Needed: a cover that holds the rear of a small motor up in a toy's body and stops it from turning. Heights are up from the motor's rear face, x and y from its axis.
- Can: 20.1 mm across, 15.1 mm over its y flats. Rear boss: 10 mm across, 2.3 mm deep.
- On the +y flat: a brush block 9 mm wide, 1 mm proud, and two tags at x ±3.5, y 9.2, height 3.
- Two leads, 1.1 mm thick, leave sideways from the tags and mustn't be tugged loose.
- Body bosses, 4.4 mm across at their ends, at x ±14.2, height 5.5, for 2.2 by 8 mm tapping screws with 4.2 mm heads. The body's underside is at 11.8.
- The body has two seats for the motor, 15.5 mm apart in y, and the cover must fit at both. A cell bay starts at y 11.9 from the nearer seat, and at 27.4 from the other, where the motor stands.
- The shaft's rear must stay reachable with a pin.
- Load: 3.2 N of shaking at 4,400 rpm, with no rattle.
- 100,000 a year.

A motor that shakes all day rattles in any plain pocket, so the cover has to squeeze it. I mould it as an ABS cup with 1.2 mm walls that follows the can's plain flat, on the -y side, and so stops it from turning. Four pointed ribs stand 0.08 mm into the can. Their sloping toes lie under its end, and the two screws crush them by 0.4 mm, which takes up the endwise play as well.

On the tag side the cup is squared out to 11.5 mm, just short of the cell bay when the motor is in the nearer seat. A slot through both sides of this part takes the leads. It is 1.3 mm wide at the rim and narrows to about 0.7 mm at the bottom. Its sides lean 2.3°, which leaves 0.75 mm at the tags' height and nips a 1.1 mm lead by 0.35 mm, so that a tug stops at the wall. With a lean of only 1° the slot would still be 1.06 mm wide there and nip the lead by 0.04 mm. The lead and the moulding vary by as much, so a tug could reach the solder.

The ears fit over the body's bosses and leave a 1.5 mm web under each, with the screw heads sunk below it. A hub makes room for the rear boss, and a 4 mm hole through it admits the pin.

The part in CadQuery (millimetres):

```python
"""Motor cover. About the motor's axis; z = 0 lies 12.8 mm above the motor's rear face."""

import math
import cadquery as cq

DRAFT = 2.3  # degrees, on the lead slot: it leaves 0.75 at the tags' height, for a 1.1 lead
FINE_DRAFT = 0.55  # on the walls and the wells for the screw heads
WALL = 1.2
EDGE = 0.4  # rounded edges and lead-ins
CRUSH_ANGLE = 70  # the point of a crush rib
MOTOR_D = 20.1
MOTOR_FLATS = 15.1
MOTOR_L = 25
MOTOR_REAR_D = 10
MOTOR_TAG_Y = 9.2
MOTOR_TAG_DOWN = 22
SHAFT_D = 2
MOTOR_PLAY = 0.15  # from the can to the walls
MOTOR_GRIP = 0.08  # four crush ribs stand that far into the can
COVER_RIBS = (40, 1)
MOTOR_END_ROOM, MOTOR_SQUEEZE = 0.4, 0.4  # under the motor; the cover's screws crush the ribs' 45 degree toes that much, for about 30 N endwise
TOWER_TOP, TOWER_ROOF = 13.5, 1.3
MOTOR_FRONT = TOWER_TOP - TOWER_ROOF
MOTOR_REAR = MOTOR_FRONT - MOTOR_L
BOSS_D = 4.6
COVER_SCREW_X, COVER_BOSS_END = 14.2, -7.3
COVER_RIM = -3
COVER_ROOM = MOTOR_REAR - MOTOR_END_ROOM
COVER_FLOOR = COVER_ROOM - WALL
COVER_BAY_W, COVER_BAY_Y = 17, 11.5  # squared side over the tags
COVER_EAR_D, COVER_WEB = 7, 1.5
COVER_HUB_D, COVER_HUB_H, COVER_BLEND = 12.6, 2, 1
COVER_SLOT_W = 1.3  # at the rim; it narrows to hold the lead
TAPPING_HEAD_D = 4.2
TAPPING_HOLE = 2.4


def lean(length, angle=DRAFT):
    """How far a drafted wall leans over that length."""
    return abs(length) * math.tan(math.radians(angle))


def cover_outline(grow, z):
    """The right half of the cover's section at z, round the motor's section grown by that much."""
    inset = lean(COVER_RIM - z, FINE_DRAFT)
    can = MOTOR_D / 2 + grow - inset
    flat = MOTOR_FLATS / 2 + grow - inset
    ear = COVER_EAR_D / 2 - inset
    side, back = COVER_BAY_W / 2 - inset, COVER_BAY_Y - inset
    outer, inner = COVER_BLEND - inset, COVER_BLEND + inset  # blends on outer and inner corners

    # centres of the blends that touch the can's arc, and where they touch it
    flat_x = math.sqrt((can - outer) ** 2 - (flat - outer) ** 2)
    ear_x = math.sqrt((can + inner) ** 2 - (ear + inner) ** 2)
    bay_y = math.sqrt((can + inner) ** 2 - (side + inner) ** 2)
    to_outer, to_inner = can / (can - outer), can / (can + inner)
    return (
        cq.Workplane("XY", origin=(0, 0, z))
        .moveTo(0, -flat)
        .lineTo(flat_x, -flat)
        .tangentArcPoint((flat_x * to_outer, -(flat - outer) * to_outer), relative=False)
        .tangentArcPoint((ear_x * to_inner, -(ear + inner) * to_inner), relative=False)
        .tangentArcPoint((ear_x, -ear), relative=False)
        .lineTo(COVER_SCREW_X, -ear)
        .threePointArc((COVER_SCREW_X + ear, 0), (COVER_SCREW_X, ear))
        .lineTo(ear_x, ear)
        .tangentArcPoint((ear_x * to_inner, (ear + inner) * to_inner), relative=False)
        .tangentArcPoint(((side + inner) * to_inner, bay_y * to_inner), relative=False)
        .tangentArcPoint((side, bay_y), relative=False)
        .lineTo(side, back - outer)
        .tangentArcPoint((side - outer, back), relative=False)
        .lineTo(0, back)
        .close()
        .val()
    )


def point_outline(apex, back, z):
    """A crush rib's section at z: it points to the axis from x = back, and ends at x = apex."""
    half = lean(back - apex, CRUSH_ANGLE / 2)
    return cq.Wire.makePolygon(
        [cq.Vector(apex, 0, z), cq.Vector(back, -half, z), cq.Vector(back, half, z)], close=True
    )


def motor_ribs(start, back, length, angle, draft, toe=0):
    """Four crush ribs round the motor, from z = 0 over length. They grip most where the can starts, and then lean away; a toe takes its end."""
    sections = [
        point_outline(MOTOR_D / 2 - MOTOR_GRIP + lean(z, draft) - lean(start, draft) - max(toe - abs(z), 0), back, z)
        for z in sorted({0, toe, length})
    ]
    rib = cq.Workplane(obj=cq.Solid.makeLoft(sections, True))
    return [rib.rotate((0, 0, 0), (0, 0, 1), side + way * angle) for side in (0, 180) for way in (-1, 1)]


def lead_slots():
    """The cut through both sides of the cover's squared end, down to the motor's tags."""
    floor = MOTOR_FRONT - MOTOR_TAG_DOWN - 1
    top = COVER_SLOT_W / 2
    bottom = top - lean(COVER_RIM - floor)
    return (
        cq.Workplane("YZ")
        .polyline([
            (MOTOR_TAG_Y - top, COVER_RIM),
            (MOTOR_TAG_Y - bottom, floor),
            (MOTOR_TAG_Y + bottom, floor),
            (MOTOR_TAG_Y + top, COVER_RIM),
        ])
        .close()
        .extrude(COVER_BAY_W / 2 + 1, both=True)
    )


rim = cq.Workplane("XY", origin=(0, 0, COVER_RIM))
gap = MOTOR_PLAY + lean(COVER_RIM - COVER_ROOM, FINE_DRAFT)
ears = [(side * COVER_SCREW_X, 0) for side in (-1, 1)]

half = cq.Workplane(
    obj=cq.Solid.makeLoft([cover_outline(gap + WALL, z) for z in (COVER_RIM, COVER_FLOOR)], True)
)
cover = half.union(half.mirror("YZ")).faces("<Z").edges().fillet(EDGE)
hub = cq.Workplane("XY", origin=(0, 0, COVER_FLOOR)).circle(COVER_HUB_D / 2).extrude(-COVER_HUB_H)
cover = cover.union(hub).faces("<Z").edges().fillet(2 * EDGE)

# room for the motor and its tags
room_depth = COVER_RIM - COVER_ROOM
can_room = rim.circle(MOTOR_D / 2 + gap).extrude(-room_depth, taper=FINE_DRAFT)
flats_room = rim.rect(2 * MOTOR_D, MOTOR_FLATS + 2 * gap).extrude(-room_depth, taper=FINE_DRAFT)
bay_room = (
    rim.center(0, (COVER_BAY_Y - WALL) / 2)
    .rect(COVER_BAY_W - 2 * WALL, COVER_BAY_Y - WALL)
    .extrude(-room_depth, taper=FINE_DRAFT)
)
cover = cover.cut(can_room.intersect(flats_room).union(bay_room))

inside = cq.Workplane("XY", origin=(0, 0, COVER_ROOM))
cover = cover.cut(inside.circle(MOTOR_REAR_D / 2 + MOTOR_PLAY).extrude(-(COVER_HUB_H + 0.1)))
cover = cover.cut(inside.circle(SHAFT_D).extrude(-(WALL + COVER_HUB_H + 1)))
for rib in motor_ribs(MOTOR_END_ROOM, MOTOR_D / 2 + WALL / 2, COVER_RIM - COVER_ROOM, *COVER_RIBS, toe=MOTOR_END_ROOM + MOTOR_SQUEEZE):
    cover = cover.union(rib.translate((0, 0, COVER_ROOM)))
cover = cover.cut(lead_slots())

# room for the tower's boss, the screw and its head
sunk = COVER_BOSS_END - COVER_WEB - COVER_FLOOR
screw_room = (
    cq.Workplane("XZ")
    .polyline([
        (0, COVER_RIM),
        (BOSS_D / 2 + 0.1, COVER_RIM),
        (BOSS_D / 2 + 0.05, COVER_BOSS_END),
        (TAPPING_HOLE / 2, COVER_BOSS_END),
        (TAPPING_HOLE / 2, COVER_BOSS_END - COVER_WEB),
        (TAPPING_HEAD_D / 2 + 0.15, COVER_BOSS_END - COVER_WEB),
        (TAPPING_HEAD_D / 2 + 0.15 + lean(sunk, FINE_DRAFT), COVER_FLOOR),
        (0, COVER_FLOOR),
    ])
    .close()
    .revolve(360, (0, 0, 0), (0, 1, 0))
)
for x, y in ears:
    cover = cover.cut(screw_room.translate((x, y, 0)))

result = cover
```
